This latch closes the open side of a tool changer's hook. It runs in a covered channel 17 mm wide and 18 mm deep, parallel to the arm's centre line and 24.5 mm beside it. The holder, 31.75 mm in radius, sits on the centre line 260.35 mm from the arm's turning axis; the latch must stand 0.38 to 0.5 mm off it, and an entering holder must be able to push the latch back. A 1/4-20 rod, 11 mm below the channel's top, joins the inner end, which may reach to 180 mm from the axis. A 39 N spring pushes outward; once locked, the latch takes 54 N from the tool, and shocks, amid coolant and grit. Two work in each of 1,500 changers a year.

Sliding in grit and being struck by holders call for a hard piece, so the slide is milled from O1 bar. The nose is hardened and the four sliding faces are ground.

It measures 16.9 x 17.9 mm, which leaves 0.05 mm on each side and 0.1 mm under the cover. Its length of 50 mm, three times the width, keeps it from tilting and jamming when a holder pushes on one corner.

The nose has two slopes. The long one, about 20° and on the side where holders arrive, turns their push into backward travel. The steeper one, about 34°, lies along the seated holder's edge and stands 0.38 mm off it, so the slide latches without squeezing. R3 corners join the slopes and spare the holder's flange.

The inner end has a 1/4-20 thread 16 mm deep. The rod can be turned in it to set the gap at the nose, with ample thread left.

The part in FreeCAD (millimetres):

```python
"""Slide.

x = 0 is the channel's middle, y = 0 the arm's turning axis and z = 0 the channel's top. The nose points to -y, and the
seated holder's centre is at x = -24.5, y = -260.35.
"""

import math

import FreeCAD as App
import Part
from FreeCAD import Vector

UNC_1_4 = (6.35, 1.27)
ARM_EDGE = 1
SLIDE_H = 18
SLIDE_PLAY = 0.05
NOSE_R = 3
SLIDE_BACK, SLIDE_THREAD = -185, 16
SLIDE_NOSE = [(-8.45, -232.4), (-4.5, -235.1), (-3, -235.1), (7, -231.5), (8.45, -230)]  # a latch, set 0.38 clear of the seated holder
ROD_Z = -11
UP = Vector(0, 0, 1)
BACK = Vector(0, 1, 0)


def drill(shape, way, points, d, depth):
    """Round holes that go in from a face; way points out of the face."""
    for p in points:
        shape = shape.cut(Part.makeCylinder(d / 2, depth, Vector(*p), way * -1))
    return shape


def tap_drill(thread):
    return round(thread[0] - thread[1] + 0.01, 1)


def tap(shape, way, points, thread, depth):
    """Blind tapped holes, drilled 2.5 pitches deeper than the thread."""
    shape = drill(shape, way, points, thread[0], depth)
    return drill(shape, way, points, tap_drill(thread), depth + 2.5 * thread[1])


def corner_arc(before, corner, after, r):
    """Start, middle and end of the arc that rounds a corner."""
    a = (before - corner).normalize()
    b = (after - corner).normalize()
    half = a.getAngle(b) / 2
    reach = r / math.tan(half)
    middle = corner + (a + b).normalize() * (r / math.sin(half) - r)
    return corner + a * reach, middle, corner + b * reach


def slide_outline():
    outline = SLIDE_NOSE + [(SLIDE_NOSE[-1][0], SLIDE_BACK), (SLIDE_NOSE[0][0], SLIDE_BACK)]
    points = [Vector(x, y, -SLIDE_H) for x, y in outline]
    last = len(SLIDE_NOSE) - 1
    edges = []
    start = points[0]
    for i in range(1, last):
        p1, p2, p3 = corner_arc(points[i - 1], points[i], points[i + 1], NOSE_R)
        edges += [Part.LineSegment(start, p1).toShape(), Part.Arc(p1, p2, p3).toShape()]
        start = p3
    edges += Part.makePolygon([start] + points[last:] + [points[0]]).Edges
    return Part.Face(Part.Wire(edges))


slide = slide_outline().extrude(UP * (SLIDE_H - 2 * SLIDE_PLAY))
middle_z = -SLIDE_H / 2 - SLIDE_PLAY
rims = [e for e in slide.Edges if abs(e.CenterOfMass.z - middle_z) > SLIDE_H / 4]
slide = slide.makeChamfer(ARM_EDGE, rims)
slide = tap(slide, BACK, [(0, SLIDE_BACK, ROD_Z)], UNC_1_4, SLIDE_THREAD)

result = slide
Part.show(result)
```
